- Job: duct for a 5,000 rpm axial impeller and mount for its motor.
- Datum: axis at the inlet face, mm aft; angles anticlockwise seen from behind.
- Outside: standard 80 × 80 × 38. Four through holes on a 71.5 square pass M4 and also take 5 mm thread-forming screws, 6 deep from the inlet.
- Impeller: 75.2 across, seven blades, tips from 3.7 to 25 aft; hub 36 across, ending at 27.5. It may shift 1 aft in a knock.
- Bearing tube: brass, from 9.5 to 34.5, 11 across from 21.5 on, with a groove 10 across from 31 to 32.5 and, where the frame grips it, a knurl against turning.
- Driver board: 31 across, from 26.5 to 27.5, parts 1.6 high behind it; a 1.7 keying hole at radius 7.6, 0°.
- Four 1.2 leads leave the board at radius 13.2, around 75°, and run to the edge.
- Hub label: 24 across, glued on the rear face at 38, over the tube's end; the leads come out beside it.
- Motor torque 12 N·mm; air 60 °C; UL 94 V-0.
- 100,000 a year.

The bore has to stay close to the blade tips in warm air, so I mould the frame in PBT with 30% glass, V0. Four slides form the barrel between the flanges. The bore drafts from 38.5 to 38.25 mm radius, which leaves the tips 0.7 to 0.9 mm. A bell mouth leads the air in.

The tube is an insert. The plastic grips its last 5.5 mm and fills the groove, so it can't slide out. The motor seat starts at 29 mm, 1.5 mm behind the hub, and is hollowed 7 mm deep for the parts on the board. A 1.5 mm pip enters the board's hole.

Four struts, 9 mm deep, carry the seat; four against seven blades never all line up. Three are 2 mm wide. The fourth is 5.3 mm, with a 2.9 mm channel for the leads and a notch at the rim that pinches them. The screw holes narrow from 4.5 to 4.15 mm at mid-depth, since they are cored from both faces.

CAD program (FreeCAD, mm):

```python
"""Fan frame."""

import FreeCAD as App
import Part
from FreeCAD import Vector
from math import cos, radians, sin, sqrt, tan

DRAFT = 0.6
WALL = 2
FAN, FAN_DEPTH, FAN_CORNER, FLANGE = 80, 38, 4, 4
HOLE_PITCH, HOLE_D, HOLE_WAIST, POST_R = 71.5, 4.5, 4.15, 3.3
BARREL_R, BARREL_Z, FLARE_R = 39.9, (8.5, 25), (44.7, 43.5)
BORE_R, BELL_R, BELL_DEPTH, OUTLET_R, MOUTH = 38.25, 44, 7, 42, 78
NOTCH_AT, NOTCH_D = (27, 38), 3
SEAT_Z, SEAT_R, SEAT_HOLLOW_R, BOSS_R, WELL_R = 29, 18.2, 16.6, 8.4, 8.5
LEAD_WINDOW, PIP_R, PIP_D = (3.5, 9.5), 7.6, 1.5
STRUTS, STRUT_ANGLE, STRUT_W, CHANNEL_W = 4, 75, 2, 2.9
SCREWS = [(x * HOLE_PITCH / 2, y * HOLE_PITCH / 2) for x in (-1, 1) for y in (-1, 1)]
BEARING_D = 8
BEARING_W = 4
TUBE_Z, TUBE_END, TUBE_D, TUBE_FOOT_D, TUBE_BORE, TUBE_SEAT = 9.5, 34.5, 10, 11, 6.8, BEARING_D + 0.02
TUBE_GROOVE_Z, TUBE_GROOVE_W, TUBE_GROOVE_D = 31, 1.5, 10
STACK_Z = TUBE_Z
LAMINATIONS = 24
LAMINATION_T = 0.5
BOARD_Z = 26.5
LEAD_D = 1.2
STACK_END = STACK_Z + LAMINATIONS * LAMINATION_T
HALF = FAN / 2
SEAL_D = 24  # hub label


def rise(length, angle=DRAFT):
    return length * tan(radians(angle))


def polar(r, angle):
    return r * cos(radians(angle)), r * sin(radians(angle))


def spoke(shape, z, r, angle):
    """The shape moved to a polar position, with its x axis pointing outwards."""
    return shape.translated(Vector(r, 0, z)).rotated(Vector(0, 0, 0), Vector(0, 0, 1), angle)


def rectangle(length, width, z=0):
    """A rectangular wire centred on the Z axis."""
    x, y = length / 2, width / 2
    return Part.makePolygon([Vector(-x, -y, z), Vector(x, -y, z), Vector(x, y, z), Vector(-x, y, z), Vector(-x, -y, z)])


def drafted(length, width, height):
    """A block centred on the Z axis that narrows away from z = 0; a negative height goes down."""
    x, y, h = length / 2, width / 2, abs(height)
    d = rise(h)
    block = Part.makeWedge(-x, 0, -y, -y + d, -x + d, x, h, y, y - d, x - d)
    return block.rotated(Vector(0, 0, 0), Vector(1, 0, 0), 90 if height > 0 else -90)


def turned(*profile):
    """A solid of revolution about Z from (radius, z) corners."""
    points = [Vector(r, 0, z) for r, z in profile]
    face = Part.Face(Part.makePolygon(points + points[:1]))
    return face.revolve(Vector(0, 0, 0), Vector(0, 0, 1), 360)


def air_passage():
    """The bore with its bell mouth and outlet flare, both clipped by the square of the frame."""
    passage = turned((0, 0), (BELL_R, 0), (BORE_R + rise(SEAT_Z - BELL_DEPTH), BELL_DEPTH), (BORE_R, SEAT_Z), (OUTLET_R, FAN_DEPTH), (0, FAN_DEPTH))
    waist = 2 * BORE_R + 0.4
    square = Part.makeLoft(
        [rectangle(MOUTH, MOUTH), rectangle(waist, waist, SEAT_Z), rectangle(MOUTH, MOUTH, FAN_DEPTH)], True, True
    )
    return passage.common(square)


def seat_hollow():
    floor = FAN_DEPTH - WALL
    return turned((BOSS_R, SEAT_Z), (SEAT_HOLLOW_R, SEAT_Z), (SEAT_HOLLOW_R - 0.1, floor), (WELL_R + 1.7, floor), (WELL_R + 1.6, TUBE_END - 0.7), (BOSS_R + 0.1, TUBE_END - 2.3))


def lead_channel():
    """A window over the board's lead holes and a groove along the wide strut; its notch in the rim pinches the leads as a strain relief."""
    groove = spoke(drafted(25, CHANNEL_W, WALL + SEAT_Z - FAN_DEPTH), FAN_DEPTH, 25, STRUT_ANGLE)
    width = 2 * LEAD_D - 0.2
    notch = Part.makeBox(8, width, CHANNEL_W, Vector(-4, -width / 2, -CHANNEL_W))
    notch = spoke(notch, FAN_DEPTH, HALF, STRUT_ANGLE)
    corner = 1
    core = [side - 2 * corner for side in LEAD_WINDOW]
    top = rectangle(*core).makeOffset2D(corner).Wires[0]
    bottom = rectangle(*core, -WALL).makeOffset2D(corner - rise(WALL)).Wires[0]
    window = spoke(Part.makeLoft([top, bottom], True, True), FAN_DEPTH, (SEAL_D + LEAD_WINDOW[0]) / 2, STRUT_ANGLE)
    return groove.fuse(notch).fuse(window)


def screw_holes():
    """Cored from both faces."""
    hole = turned((0, 0), (HOLE_D / 2, 0), (HOLE_WAIST / 2, FAN_DEPTH / 2), (HOLE_D / 2, FAN_DEPTH), (0, FAN_DEPTH))
    return [hole.translated(Vector(x, y, 0)) for x, y in SCREWS]


def make_tube():
    """Two seats for 693 bearings, with play for retaining compound; in the frame a groove holds it lengthwise and a knurl against turning."""
    seat, bore, nose, foot, groove = TUBE_SEAT / 2, TUBE_BORE / 2, TUBE_D / 2, TUBE_FOOT_D / 2, TUBE_GROOVE_D / 2
    front, rear, groove_end = TUBE_Z + BEARING_W, TUBE_END - BEARING_W, TUBE_GROOVE_Z + TUBE_GROOVE_W
    return turned((seat, TUBE_Z), (nose - 0.3, TUBE_Z), (nose, TUBE_Z + 0.3), (nose, STACK_END), (foot, STACK_END),
                  (foot, TUBE_GROOVE_Z), (groove, TUBE_GROOVE_Z), (groove, groove_end), (foot, groove_end), (foot, TUBE_END),
                  (seat, TUBE_END), (seat, rear), (bore, rear), (bore, front), (seat, front))


rear = FAN_DEPTH - FLANGE

# Barrel between two flanges
frame = turned((0, 0), (60, 0), (60, FLANGE - 0.3), (FLARE_R[0], FLANGE), (BARREL_R, BARREL_Z[0]), (BARREL_R, BARREL_Z[1]),
               (FLARE_R[1], rear), (60, rear + 0.3), (60, FAN_DEPTH), (0, FAN_DEPTH))
block = Part.makeBox(FAN, FAN, FAN_DEPTH, Vector(-HALF, -HALF, 0))
frame = frame.common(block.makeFillet(FAN_CORNER, [e for e in block.Edges if e.BoundBox.ZLength > 1]))

# Corner posts, each on a web
lug = polar(POST_R, 128)
outline = [lug, (-5, 0.8), (-12, 0.8), (-12, -0.8), (-5, -0.8), (lug[0], -lug[1]), lug]
web = Part.Face(Part.makePolygon([Vector(x, y, 1) for x, y in outline])).extrude(Vector(0, 0, FAN_DEPTH - 2))
post = Part.makeCylinder(POST_R, FAN_DEPTH - 2, Vector(0, 0, 1)).fuse(web).translated(Vector(HOLE_PITCH / sqrt(2), 0, 0))
for angle in (45, 135, 225, 315):
    frame = frame.fuse(post.rotated(Vector(0, 0, 0), Vector(0, 0, 1), angle))

# Motor seat on its struts, which run into the wall over their whole depth
seat = turned((0, SEAT_Z), (SEAT_R, SEAT_Z), (SEAT_R - 0.1, FAN_DEPTH), (0, FAN_DEPTH))
for i in range(STRUTS):
    width = CHANNEL_W + 2.4 if i == 0 else STRUT_W
    strut = drafted(BELL_R, width, FAN_DEPTH - SEAT_Z)
    seat = seat.fuse(spoke(strut, SEAT_Z, BELL_R / 2, STRUT_ANGLE + i * 360 / STRUTS))
frame = frame.cut(air_passage().cut(seat))
frame = frame.cut(seat_hollow()).cut(lead_channel()).cut(make_tube())
frame = frame.cut(turned((0, SEAT_Z), (TUBE_BORE / 2 + 1, SEAT_Z), (TUBE_BORE / 2 + 1, TUBE_END), (WELL_R, TUBE_END), (WELL_R + 0.1, FAN_DEPTH), (0, FAN_DEPTH)))

# A pip enters the board, and keys the stator
length = SEAT_Z - BOARD_Z
frame = frame.fuse(Part.makeCone(PIP_D / 2, PIP_D / 2 - rise(length), length, Vector(PIP_R, 0, SEAT_Z), Vector(0, 0, -1)))

# Screw holes; the post beside the spare lead notch is open at the top
for hole in screw_holes():
    frame = frame.cut(hole)
length, width = rear - FLANGE, HALF - NOTCH_AT[0] - 3
opening = Part.makeLoft(
    [rectangle(width, length), rectangle(width + 2 * rise(FLANGE), length + 2 * rise(FLANGE), FLANGE)], True, True
)
opening = opening.rotated(Vector(0, 0, 0), Vector(1, 0, 0), -90)
frame = frame.cut(opening.translated(Vector((NOTCH_AT[0] + 3 + HALF) / 2, HOLE_PITCH / 2, (FLANGE + rear) / 2)))

notch_r, slit = NOTCH_D / 2, (NOTCH_D - 1) / 2
depth = FLANGE + 0.1
notch = Part.makeCone(notch_r, notch_r - rise(depth), depth)
notch = notch.fuse(drafted(2 * slit, NOTCH_D, depth).translated(Vector(0, NOTCH_D / 2, 0)))
frame = frame.cut(notch.translated(Vector(*NOTCH_AT, 0)))

result = frame.removeSplitter()
Part.show(result)
```
